A furnace lid is lifted by a metal bar handle on two feet. The lid's wall can reach 100 °C, so the feet need spacers that slow the heat.

- Handle foot: flat, 12 mm across, M5 thread 12 mm deep.
- Wall: 1.5 mm steel.
- Fixing: one stainless M5 x 16 screw per foot, from inside the wall, with at least 8 mm in the thread.
- Lifting force: 60 N over both feet, acting 24 mm in front of the feet.
- Must not creep or soften under the screw.
- Quantity: 80 a year, two to a lid.

The screw's length decides how thick the spacer can be. Of 16 mm, the wall takes 1.5 and the thread wants 8, so at most 6.5 mm is left. I take 6 mm, and 8.5 mm of thread stays engaged.

Phenolic laminate is stiff, doesn't melt and conducts about 0.25 W/mK. Its ring of 89 mm² passes 0.004 W/K, where aluminium would pass over 2. The stainless screw passes more than the bush, about 0.04 W/K, and that now sets the limit.

Outside it is 12 mm, flush with the handle's foot, and the bore is 5.5 mm to clear the screw. Lifting puts 30 N on each foot, 30 mm from the wall. That is 900 N mm, or about 150 N more pull in the screw over a 6 mm radius, which an M5 bears easily. It is turned from rod and parted off.

The part in build123d (millimetres):

```python
"""Handle bush."""

from build123d import *

ADD = Mode.ADD
CLEAR = {3: 3.4, 4: 4.5, 5: 5.5, 6: 6.6}
HANDLE_D = 16
HANDLE_BUSH = 6
PLANES = {"X": Plane.YZ, "Y": Plane.XZ, "Z": Plane.XY}


def plane_of(axis):
    return PLANES[axis] if isinstance(axis, str) else Plane(axis)


def outline(corners):
    """A polygon; a third number rounds that corner, or chamfers it if negative."""
    with BuildSketch() as sketch:
        Polygon(*[corner[:2] for corner in corners], align=None)
        for x, y, size in (corner for corner in corners if len(corner) == 3):
            (fillet if size > 0 else chamfer)(sketch.vertices().sort_by_distance((x, y, 0))[0], abs(size))
    return sketch.sketch


def turned(profile, axis="Z", mode=ADD):
    """A profile of (radius, length) revolved about X, Z or the z axis of a place."""
    plane = plane_of(axis)
    revolve(Plane(plane.origin, plane.x_dir, -plane.y_dir) * outline(profile), Axis(plane.origin, plane.z_dir), mode=mode)


def sleeve(outside, bore, start, end, axis="Z", mode=ADD):
    turned([(bore / 2, start), (outside / 2, start), (outside / 2, end), (bore / 2, end)], axis, mode)


outside = HANDLE_D - 4
bore = CLEAR[5]
length = HANDLE_BUSH

with BuildPart() as piece:
    sleeve(outside, bore, 0, length)

result = piece.part
```
